A toy quadcopter holds its height by a barometer on its circuit board, and gusts from the propellers inside the hull would upset the reading. Design a cover that calms the air over the sensor but still lets the pressure through. The sensor is 2.5 mm long, 2 mm wide and under 1 mm high, with its vent on top; the board is flat for 3.8 mm beyond each end of it. The cover must stay in place through hard landings and must not press on the sensor; 100,000 are needed a year.

Open-cell foam slows a gust but passes a steady pressure, so a small block of it does the whole job. Die cutting makes it from sheet in one stroke.

The piece is cut as a bridge and stood on edge: 9 mm long, 4 mm high and, from the sheet's thickness, 3 mm wide. A notch 3 mm long and 1 mm high spans the sensor, so the foam covers it on top without pressing on it.

That leaves a foot 3 mm long at each end. Only the feet are glued to the board, which keeps adhesive away from the vent. The foam weighs next to nothing, so two glued flats of 2.2 x 3 mm hold it in a hard landing. The corners of the notch and the feet are rounded to 0.4 mm, which takes 0.4 mm off each end of a foot's flat, and the top ones to 1 mm.

CAD program (build123d, mm):

```python
"""Barometer pad."""

from build123d import *

PAD_CORNER_R = 1
BAROMETER_PAD = (9, 4, 3)
BAROMETER_NOTCH = (3, 1)


def barometer_pad_outline():
    """A bridge of bare open-cell foam over the barometer, as (x, y, corner radius). Only its two feet are glued, so that the vent breathes."""
    (length, height, _), (span, clear) = BAROMETER_PAD, BAROMETER_NOTCH
    half = [(span / 2, clear, 0.4), (span / 2, 0, 0.4), (length / 2, 0, 0.4), (length / 2, height, PAD_CORNER_R)]
    return [*half, *[(-x, y, r) for x, y, r in reversed(half)]]


outline = barometer_pad_outline()
thickness = BAROMETER_PAD[2]

with BuildPart() as pad:
    with BuildSketch() as blank:
        Polygon(*[(x, y) for x, y, _ in outline], align=None)
        for x, y, r in outline:
            fillet(blank.vertices().sort_by_distance((x, y, 0))[0], r)
    extrude(amount=thickness)

result = pad.part
```
